A fingertip switches a small drone on and off through this piece, which sits between the finger and a miniature slide switch. Measured upward from the outer face of the drone's switch pedestal (mm), the pedestal's floor is 0.92 thick with a slot of 6.4 x 4, the room above it is 12.2 x 5.0, and the switch's face lies at 2.52; its lever, 2 long in the direction of travel and 1.5 wide, hangs 2 down from that face, centred on the slot at mid-travel, and moves 2 in all with about 2 N. The ground is 6.5 below the pedestal, the piece must not fall out or cock, a hard push should not reach the switch, and 100,000 a year are wanted.

There is 1.6 mm between the pedestal's floor and the switch's face, so I fill it with a plate 1.4 mm thick and leave 0.1 mm of play on each side. Guided on both faces, the slider cannot cock. The plate, 8.8 x 4.6 mm, is larger than the slot, so it cannot fall out, and it covers the slot at both ends of travel.

The knob is 4.4 mm long in a 6.4 mm slot. That gives 2 mm of movement, as much as the lever's own. A knob of 4.2 mm would have 2.2 mm, but a pocket with 0.1 mm of play on the lever would use up 0.2 mm of it: the lever would meet its own end just as the knob met the slot's, and with any scatter a hard push would land on the switch. Across the travel it always would with a knob 3.6 mm wide, since the lever would have 0.1 mm of play in the pocket and the knob 0.2 mm in the slot. So the knob is 4.4 x 3.8 mm and the pocket 2.4 x 1.9 mm. The slot stops the knob with 0.18 mm in hand at each end of the lever's travel, which the switch's own click takes up, and 0.08 mm at each side. The knob stands 1.5 mm proud, enough for a fingertip and still 5 mm off the ground. The pocket takes the lever with 0.2 mm all round at its mouth and 0.18 mm at the lever's tip, and has a chamfer to find it. That leaves walls of about 1 mm, which suits a plain two-part ABS moulding. Square upright faces would drag in the mould, so they have 0.5 degrees of draft, the plate and the knob narrowing toward the knob's tip and the pocket toward its bottom; the mould parts at the plate's upper face. Over the pocket's 2.7 mm that takes only 0.02 mm a side.

The model, in CadQuery:

```python
"""Slider. A cap on the switch's lever; its plate runs between the pedestal's floor and the switch's face, and the slot's ends stop its knob.

Heights count from the ground, 6.5 below the pedestal's outer face.
"""

import cadquery as cq

WALL = 0.92  # thickness of the pedestal's floor
PEDESTAL_Z = 6.5
SLIDER_SLOT = (6.4, 4)
SLIDER_PLATE, SLIDER_PLAY, KNOB_Z = (8.8, 4.6, 1.4), 0.1, 5
SWITCH_LEVER = (2, 1.5, 2)
SWITCH_TRAVEL = 2
LEVER_PLAY = 0.2  # all round the lever, at the pocket's mouth: the slot stops the knob before the lever is pressed hard
DRAFT = 0.5  # the mould parts at the plate's upper face


def drafted(x, y, top, bottom, r=0):
    """A block, x by y at its top, that narrows downward by the draft angle; r rounds its upright edges."""
    profile = cq.Sketch().rect(x, y)
    if r:
        profile = profile.vertices().fillet(r).reset()
    plane = cq.Plane(origin=(0, 0, top), xDir=(1, 0, 0), normal=(0, 0, -1))
    return cq.Workplane(plane).placeSketch(profile).extrude(top - bottom, taper=DRAFT)


floor = PEDESTAL_Z + WALL + SLIDER_PLAY
face = floor + SLIDER_PLATE[2]  # the plate's upper face
slider = (
    drafted(SLIDER_SLOT[0] - SWITCH_TRAVEL, SLIDER_SLOT[1] - 2 * SLIDER_PLAY, floor, KNOB_Z, 0.6)
    .faces("<Z")
    .edges()
    .chamfer(0.25)
    .union(drafted(*SLIDER_PLATE[:2], face, floor))
    .cut(drafted(SWITCH_LEVER[0] + 2 * LEVER_PLAY, SWITCH_LEVER[1] + 2 * LEVER_PLAY, face, face - SWITCH_LEVER[2] - 0.7))
)
mouth = slider.faces(">Z").val().innerWires()[0]
slider = slider.newObject(mouth.Edges()).chamfer(0.3)

result = slider
```
